- Job: house a laser rangefinder that turns on top of a drone, ±180° at 240°/s.
- Datum: the turning axis and the top face of the ring that carries the head, 18.4 mm across (mm).
- Floor plate: 1.2 thick, lies on the ring, inside this part's lower edge. Two ribs on it end 2.45 high and carry the laser module. Screws of 1.7 mm come up through ring and plate, 3.8 either side of the axis and 3.9 aft.
- Laser module: 17.4 wide, from 2.5 to 12.1 high, from 8.25 to 2.2 ahead of the axis. This part must locate it fore and aft; it goes in from below.
- Lens openings in the module, both 7.3 high: 7.2 across at 3.6 left, 2.8 across at 5.6 right. Nothing may cover them.
- The leads leave downward along the axis.
- Visible, handled when the turret is taken off, dry outdoor use.
- 50,000 a year.

The module weighs a few grams and turns slowly, so the head is a cover and a locator, not a structure. ABS gives a clean visible surface and takes thread-forming screws.

I make it a cup, open below, so the module and the floor plate follow each other in and the same two screws close it and hold it to the ring. It is 21.2 mm wide over its flat sides, 23 mm long and 14.5 mm high, with 1.2 mm walls; its rounded flanks stand out to 25.6 mm.

Two bosses of 3.6 mm hang from the roof and end 1.2 mm above the ring, exactly where the floor plate's top lies. Two ribs end 2.1 mm ahead of the axis, 0.1 mm behind the module, and trap it against the front wall.

Over the module both ribs run 3 mm further forward and end 12.2 mm above the ring, 0.1 mm over it, to hold it down. Without that it could rise about 1.1 mm to the roof, and the windows' edges would cover the lens openings by about 0.4 mm; now they stay 0.6 mm clear. The module can also slide about 0.56 mm to either side wall; slid and raised at once, it still leaves 0.7 - √(0.56² + 0.1²) = 0.13 mm.

The roof is visible and only 1.2 mm thick, so thick roots would leave sink marks in it. The ribs are 0.7 mm thick where they meet it; 1.4 mm would show. The bosses are 3.9 mm across there, and with pilot holes of 8 mm their last 4 mm would be solid. The holes are therefore 12 mm deep and end 1.3 mm under the roof's outside. Their pins in the mould are slender, 1.4 mm across at the thick end, and must be replaceable.

The bosses' walls are still 1.4 mm thick at the roof, so the roof gets a fine spark-eroded texture, VDI 3400 no. 27, to hide what is left. It stops at the roof's bevel, as the sides have too little draft for it.

The front has two round windows, 8.6 and 4.2 mm across, in a panel sunk by 0.38 mm at its lower edge and 0.25 mm at its upper, as the front leans back with the draft. They leave 0.7 mm round each lens opening. They cannot be drawn downward with the cup, so a slide forms the face.

The part in FreeCAD (millimetres):

```python
"""Turret head. z is the turning axis, and the ring's top face lies at z = 14; ahead is -y, left is +x."""

import math
import FreeCAD as App
import Part
from FreeCAD import Vector

WALL = 1.2
DRAFT = 0.7  # degrees
FIT = 0.1  # between mouldings that lie against each other
TINY, SMALL, LARGE = 1.4, 1.7, 2.0  # thread-forming screws
PILOT = {TINY: 1.15, SMALL: 1.4, LARGE: 1.65}
BOSS = {SMALL: 3.6, LARGE: 4.2}
NECK_TOP = 14
HEAD_TOP = 28.5
HEAD_PLAN, HEAD_BULGE = (10.6, -10, 13), (12.8, 1.5, 21.5)  # half width, front, rear; radius, centre, top
WINDOWS = [(3.6, 8.6), (-5.6, 4.2)]  # x, diameter
WINDOW_Z = 21.3
HEAD_SCREW = (3.8, 3.9)


def rise(angle=DRAFT):
    return math.tan(math.radians(angle))


def outline(rect, z=0, inset=0):
    """A closed wire around a rectangle (x0, x1, y0, y1, corner radius), moved inward."""
    x0, x1, y0, y1, r = rect
    x0, x1, y0, y1 = x0 + inset, x1 - inset, y0 + inset, y1 - inset
    if not r:
        return Part.makePolygon([Vector(x0, y0, z), Vector(x1, y0, z), Vector(x1, y1, z), Vector(x0, y1, z), Vector(x0, y0, z)])
    r = max(r - inset, 0.2)
    k = r * (1 - math.sqrt(0.5))
    curves = [
        Part.Arc(Vector(x0, y0 + r, z), Vector(x0 + k, y0 + k, z), Vector(x0 + r, y0, z)),
        Part.LineSegment(Vector(x0 + r, y0, z), Vector(x1 - r, y0, z)),
        Part.Arc(Vector(x1 - r, y0, z), Vector(x1 - k, y0 + k, z), Vector(x1, y0 + r, z)),
        Part.LineSegment(Vector(x1, y0 + r, z), Vector(x1, y1 - r, z)),
        Part.Arc(Vector(x1, y1 - r, z), Vector(x1 - k, y1 - k, z), Vector(x1 - r, y1, z)),
        Part.LineSegment(Vector(x1 - r, y1, z), Vector(x0 + r, y1, z)),
        Part.Arc(Vector(x0 + r, y1, z), Vector(x0 + k, y1 - k, z), Vector(x0, y1 - r, z)),
        Part.LineSegment(Vector(x0, y1 - r, z), Vector(x0, y0 + r, z)),
    ]
    return Part.Wire([c.toShape() for c in curves])


def twin(shape):
    """A shape on the left and its mirror image."""
    return [shape, shape.mirror(Vector(0, 0, 0), Vector(1, 0, 0))]


def pad(rect, z0, z1, inset=0, draft=DRAFT):
    """An outline drawn at z0 and extruded to z1, narrowing by the draft."""
    ends = ((z0, inset), (z1, inset + abs(z1 - z0) * rise(draft)))
    return Part.makeLoft([outline(rect, *end) for end in ends], True, True)


def posts(places, d, z0, z1, draft=DRAFT):
    """Round bosses of diameter d at z0, narrowing toward z1."""
    high = z1 - z0
    return [Part.makeCone(d / 2, d / 2 - high * rise(draft), high, Vector(x, y, z0)) for x, y in places]


def pilots(places, screw, z, deep, lead=0.25):
    """Tapered screw holes that run up from z, with lead-in chamfers."""
    bores = posts(places, PILOT[screw], z, z + deep, 0.55)
    mouths = posts(places, PILOT[screw] + 2 * lead, z, z + lead + 0.1, 45)
    return bores + mouths


HEAD_SCREWS = [(s * HEAD_SCREW[0], HEAD_SCREW[1]) for s in (1, -1)]
HEAD = (-HEAD_PLAN[0], HEAD_PLAN[0], HEAD_PLAN[1], HEAD_PLAN[2], 1.8)
HEAD_FACE = (-8.8, 8.8, NECK_TOP + 1.6, HEAD_TOP - 2, 1)


def head_body(wall=0):
    shoulder = HEAD_TOP - 1.2 - wall / 2
    body = pad(HEAD, NECK_TOP, shoulder, wall)
    roof = pad(HEAD, shoulder, HEAD_TOP - wall, wall + (shoulder - NECK_TOP) * rise(), 40)
    bulge = posts([(0, HEAD_BULGE[1])], 2 * (HEAD_BULGE[0] - wall), NECK_TOP, HEAD_BULGE[2] - wall, 1.5)[0]
    bulge = bulge.common(Part.makeBox(40, HEAD_PLAN[2] - HEAD_PLAN[1] - 5, HEAD_TOP - NECK_TOP,
                                      Vector(-20, HEAD_PLAN[1] + 2.5, NECK_TOP)))
    return body.fuse(roof).removeSplitter().fuse(bulge).removeSplitter()


front = -HEAD_PLAN[1]
head = head_body()  # the roof's outside has a fine texture
head = head.cut(head_body(WALL)).removeSplitter()
head = head.fuse(posts(HEAD_SCREWS, BOSS[SMALL], NECK_TOP + WALL, HEAD_TOP - 1, -DRAFT)).removeSplitter()
head = head.cut(pilots(HEAD_SCREWS, SMALL, NECK_TOP + WALL, 12))  # up to the roof, against sink marks
ribs = twin(pad((6, 6.7, -5.1, 1, 0), HEAD_TOP - 1, WINDOW_Z - 2, draft=0.55))  # over and behind the laser module
head = head.fuse(ribs).removeSplitter()
room = twin(pad((5.5, 7.2, -6, -2.02, 0), WINDOW_Z - 2.1, NECK_TOP + 12.1 + FIT, draft=0.55))  # the module's room under these ribs
head = head.cut(room)
head = head.fuse(pad((-9.2, 9.2, 0.6 - front, WALL + 0.3 - front, 0), NECK_TOP + WALL + FIT, HEAD_TOP - 1, draft=-DRAFT)).removeSplitter()

# outline in (x, z), extruded along -y
recess = Part.Face(outline(HEAD_FACE, front - 0.4)).extrude(Vector(0, 0, 1.4))
recess.rotate(Vector(0, 0, 0), Vector(1, 0, 0), 90)
head = head.cut(recess)
for x, d in WINDOWS:
    head = head.cut(Part.makeCylinder(d / 2, 3, Vector(x, 2 - front, WINDOW_Z), Vector(0, -1, 0)))

result = head.removeSplitter()
Part.show(result)
```
